Background: a robot track stands on posts, and each post meets a long beam from below. This part ties the two together across the joint, on their outer side.

- Post and beam are both square tubes, 120 mm wide with 10 mm corner radii. Their outer faces are flush.
- The post's top end is itself welded to the beam's underside.
- Datum is the beam's underside. The post runs down from it; the beam's side runs 120 mm up.
- When the arm reaches to the other side of the track, the beam pulls up on the post with up to 7 kN.
- The load comes and goes with every swing of the arm.
- The part must stay on the outer face; braces meet the post's other sides lower down.
- Painted frame, indoors.
- 1,200 a year.

Flush faces let a flat plate lap the joint, fixed by fillet welds round its edge. I cut it by laser from 6 mm S235, the same steel as the tubes, so it welds without fuss. There is nothing to fold or drill.

It is 116 mm wide, 2 mm inside the post's sides. Down the post its long edges lie over the rounded corners, 4 mm off the surface, so the weld has a groove to fill there. It reaches 85 mm down the post and 40 mm up the beam. The plate can't hold the joint alone: the pull runs up the middle of the tubes, 63 mm from the middle of the plate, and would bend it with 7,000 × 63 / (116 × 6² / 6) = 630 MPa, where S235 yields at 235. The weld at the post's end has to take that bending, so it must not be left out. The plate is then left to pull straight. Even with the whole 7 kN in it, the stress would be 7,000 / (116 × 6) = 10 MPa, low enough for a load that repeats with every swing.

Above the joint the plate narrows from 116 to 56 mm over its last 30 mm. The weld then runs up the beam's side at a slant, and less of it ends in one line across the tube's thin wall.

The part in FreeCAD (millimetres):

```python
"""Lap plate."""

import FreeCAD as App
import Part
from FreeCAD import Vector

LAP, LAP_T = [(-58, -85), (58, -85), (58, 10), (28, 40), (-28, 40), (-58, 10)], 6

points = [Vector(x, y, 0) for x, y in LAP]
outline = Part.Face(Part.makePolygon(points + points[:1]))
plate = outline.extrude(Vector(0, 0, LAP_T))

result = plate
Part.show(result)
```
